A drone's motor stands on a pod body that sits on top of a round arm. This piece closes round the arm from below and clamps the two together. Datum: where rotor and arm axes cross; x outward, z up.

- Arm: 35 mm tube.
- Body: 54 mm wide, x = −74 to 34, underside at z = 0.5. It has M4 threads at x = −54 and 0, y = ±22, for screws 16 mm long.
- Motor screws at x = ±11, y = ±22 have heads 7 mm across that must bear on the body alone and be reached from below.
- A nozzle mount fits against a flat at z = −24, with two M3 screws at x = −6.5 and 26.5, y = 0, which reach up to z = −19.
- A cover lies flat across the front end at x = 34.
- The rotor's full 120 N of lift passes through this piece into the arm.

Yearly need: 1,800.

Seen along the arm, the shape is the same from end to end, so it is a 6063-T6 extrusion sawn to 108 mm and then drilled.

The section is a half shell 3.5 mm thick round the tube, with ears 6.5 mm thick and a keel 20 mm wide. The ears' tops stay at z = −0.5, 1 mm short of the body, so the four M4 screws squeeze the tube and not each other's faces. Their heads sit in 7.5 mm spot-faces.

The motor screws get 7.5 mm ways right through, so the 7 mm heads pass and clamp the motor to the body only. The motor can then come off with the pod still clamped.

The keel ends in the flat that the mount needs and gives its M3 threads 6.5 mm of metal under the tube.

The part in CadQuery (millimetres):

```python
"""Pod cap. The motor screws' heads pass through it and bear on the body alone."""

import cadquery as cq

CLEAR = {2.5: 2.9, 3: 3.4, 4: 4.5, 6: 6.6}
TUBE_D = 35
POD_BACK, POD_FRONT, POD_W, POD_GAP = -74, 34, 54, 1
POD_LAND, POD_CAP_D, POD_KEEL, POD_KEEL_W = 6.5, 42, 24, 20
POD_SCREW_Y = 22
MOTOR_SCREW_X = 11
POD_CLAMP_XS = (-54, 0)
SPOT_D = 7.5
ROD_X = 10
MOUNT_SCREW_X = 16.5
MOTOR_SCREWS = [(i * MOTOR_SCREW_X, j * POD_SCREW_Y) for i in (-1, 1) for j in (-1, 1)]
CAP_UNDER = -POD_GAP / 2 - POD_LAND


def pairs(xs, y):
    return [(x, s * y) for x in xs for s in (-1, 1)]


def holes(places, d, depth, z=0):
    """Holes that go down into the plane."""
    return cq.Workplane("XY", origin=(0, 0, z)).pushPoints(places).circle(d / 2).extrude(-depth)


def cap_section():
    """The cap's section."""
    return (
        cq.Sketch()
        .circle(POD_CAP_D / 2)
        .rect(POD_W, -2 * CAP_UNDER)
        .rect(POD_KEEL_W, 2 * POD_KEEL)
        .circle(TUBE_D / 2, mode="s")
        .push([(0, -POD_GAP / 2 - POD_W / 2)])
        .rect(POD_W, POD_W, mode="i")
        .reset()
        .clean()
    )


POD_CLAMP_SCREWS = pairs(POD_CLAMP_XS, POD_SCREW_Y)
MOUNT_SCREWS = [(ROD_X + s * MOUNT_SCREW_X, 0) for s in (-1, 1)]

cap = (
    cq.Workplane("YZ", origin=(POD_BACK, 0, 0))
    .placeSketch(cap_section())
    .extrude(POD_FRONT - POD_BACK)
    .cut(holes(MOTOR_SCREWS, SPOT_D, POD_KEEL))
    .cut(holes(POD_CLAMP_SCREWS, CLEAR[4], POD_KEEL))
    .cut(holes(POD_CLAMP_SCREWS, SPOT_D, POD_KEEL, CAP_UNDER))
    .cut(holes(MOUNT_SCREWS, 3, POD_KEEL))
)

result = cap
```
